Drink spilt at a robot's locker runs down both skins of its sinking door: the outer from the door's top, which slopes outward, and the inner from the locker's floor. It must be caught below and led to a hose before it reaches the circuit boards. Datum: robot axis at the floor, y forward.

- Fix under a steel plate, underside at z = 333, with M4 threads at (±90, −75) and (±138, −52).
- The lowered door is an arc of 206 mm radius about y = 42, reaching to x = ±151. Its bottom edge is at z = 321 in the middle and rises 5° toward the robot's centre. Its inner skin is an arc of 171 mm radius about y = 40 and ends at z = 344 in the middle. As the door rises by its 280 mm of travel, both skins move 24 mm outward, toward −y.
- Parts of its drive reach deeper, to z = 273, within 38 mm of the middle and between y = −149 and −118.
- The hose, 8 mm bore, comes up at (0, −152). A deck lies below at z = 238.
- Sugary drinks, coffee and cleaning agents.
- The door must never touch it.
- 2,000 are needed a year.

The catcher follows the door: a curved trough between 156 and 216 mm radius, about 314 mm wide, so drips from the lowered door's ends land in it too. The inner skin stays over the trough all the way up. The outer skin does not: after some 80 mm of rise its edge passes the rim, and with the door shut it stands 16 mm outside, so late drips from it are missed. To catch them, a curved 1 mm polypropylene sheet as wide as the door must be welded inside the outer rim. It leans with the door, 5 mm outside it, up to z = 570. There it stands at y = −190, 2 mm beyond the shut door's edge, so the drips fall on it and run down into the trough. The trough's floor leans 5° like the door's lower edge. That keeps an even 4 mm gap under the lowered door and makes the drink run outward to the middle.

There a sump, 84 mm wide, drops to about z = 264. It gives room to the deeper drive parts and collects the flow. Its bottom falls 5° to a spout, which tapers from 9 to 8.2 mm and so grips the 8 mm hose.

Polypropylene stands up to drinks and cleaners, and injection moulding makes trough, sump and spout in one piece with no joint to leak. Walls are 2 mm, the spout's 1.2 mm, and drafted, open upward. Four flat ears at the rim take the screws from below.

The part in build123d (millimetres):

```python
"""Gutter."""

import math
from build123d import *

DRAFT = 1.5
DOOR_EDGE = (0, -212, 879)
DOOR_LEAN = 5
DOOR_HEIGHT = 280
DOOR_TRAVEL = 280
DOOR = Pos(*DOOR_EDGE) * Rot(DOOR_LEAN, 0, 0)  # Z along the door's travel, Y into the robot


def pair(x, *rest):
    return [(x, *rest), (-x, *rest)]


def tan(degrees):
    return math.tan(math.radians(degrees))


THIN = 2
CLEAR = {3: 3.4, 4: 4.5, 5: 5.5, 6: 6.6}  # ISO 273 medium
BRIDGE_Z = 333
GUTTER_RADII, GUTTER_Y, GUTTER_END, GUTTER_FLOOR = (156, 216), 44, (157, -60), -DOOR_HEIGHT - DOOR_TRAVEL - 6
GUTTER_SCREWS, SUMP_HALF, SUMP_Z, SUMP_FALL, SPOUT = pair(90, -75) + pair(138, -52), 42, 264, 5, (9, 8.2, 18)
SPOUT_Y = -152


def outline(points, radius=0, grow=0):
    """A polygon, grown all round, with rounded corners."""
    turn = sum(a[0] * b[1] - a[1] * b[0] for a, b in zip(points, [*points[1:], points[0]]))
    with BuildSketch() as sketch:
        Polygon(*(points if turn > 0 else points[::-1]), align=None)
        if grow:
            offset(amount=grow, kind=Kind.INTERSECTION)
        if radius:
            fillet(sketch.vertices(), radius + grow)
    return sketch.sketch


def both_sides(half):
    return [*half, *[(-x, y) for x, y in reversed(half)]]


def turned(points, arc=360, start=0):
    """A profile of (radius, height) points, revolved about Z."""
    with BuildPart() as part:
        revolve(Rot(0, 0, start) * (Plane.XZ * outline(points)), Axis.Z, arc)
    return part.part


def drafted(shape, plane, depth, grow=0, angle=DRAFT):
    """A prism of the sketch shape(grow) that narrows by its draft on the way from the plane."""
    with BuildPart() as part:
        loft([plane * shape(grow), plane.offset(depth) * shape(grow - abs(depth) * tan(angle))], ruled=True)
    return part.part


def block(x, y, z):
    """A box between limits."""
    return Solid.make_box(x[1] - x[0], y[1] - y[0], z[1] - z[0], Plane((x[0], y[0], z[0])))


ALL = (-400, 400)


def holes(points, d):
    """Round holes in the sketch in hand; a tapped hole is drawn at its thread's diameter."""
    with Locations(*points):
        Circle(d / 2, mode=Mode.SUBTRACT)


def gutter_plan(grow, half=GUTTER_END[0]):
    with BuildSketch() as sketch:
        with Locations((0, GUTTER_Y)):
            Circle(GUTTER_RADII[1] + grow)
            Circle(GUTTER_RADII[0] - grow, mode=Mode.SUBTRACT)
        add(outline(both_sides([(half, -300), (half, GUTTER_END[1])]), grow=grow), mode=Mode.INTERSECT)
        fillet(sketch.vertices(), 10 + grow)
    return sketch.sketch


def gutter_form(inset):
    """The trough's floor leans with the door, and so falls toward the sump, into which the rack dips."""
    rim, fall = Plane.XY.offset(BRIDGE_Z), tan(SUMP_FALL)
    root, tip = (d / 2 - 0.6 * inset for d in SPOUT[:2])
    funnel = [(0, -SPOUT[2]), (tip, -SPOUT[2]), (root, inset), (root + 80, inset + 80 * fall), (root + 80, 80), (0, 80)]
    with BuildPart() as part:
        add(drafted(lambda grow: outline(both_sides([(SUMP_HALF, -200), (SUMP_HALF, -90)]), grow=grow), rim, -100, -inset))
        add(Pos(0, SPOUT_Y, SUMP_Z) * turned(funnel), mode=Mode.INTERSECT)
        add(DOOR * block(ALL, ALL, (GUTTER_FLOOR + inset, 0)))
        add(drafted(gutter_plan, rim, -100, -inset), mode=Mode.INTERSECT)
    return part.part


with BuildPart() as part:
    add(gutter_form(0))
    with BuildSketch(Plane.XY.offset(BRIDGE_Z)):
        with Locations(*GUTTER_SCREWS):
            RectangleRounded(24, 24, 4)
        holes(GUTTER_SCREWS, CLEAR[4])
    extrude(amount=-THIN)
    add(gutter_form(THIN), mode=Mode.SUBTRACT)

result = part.part
```
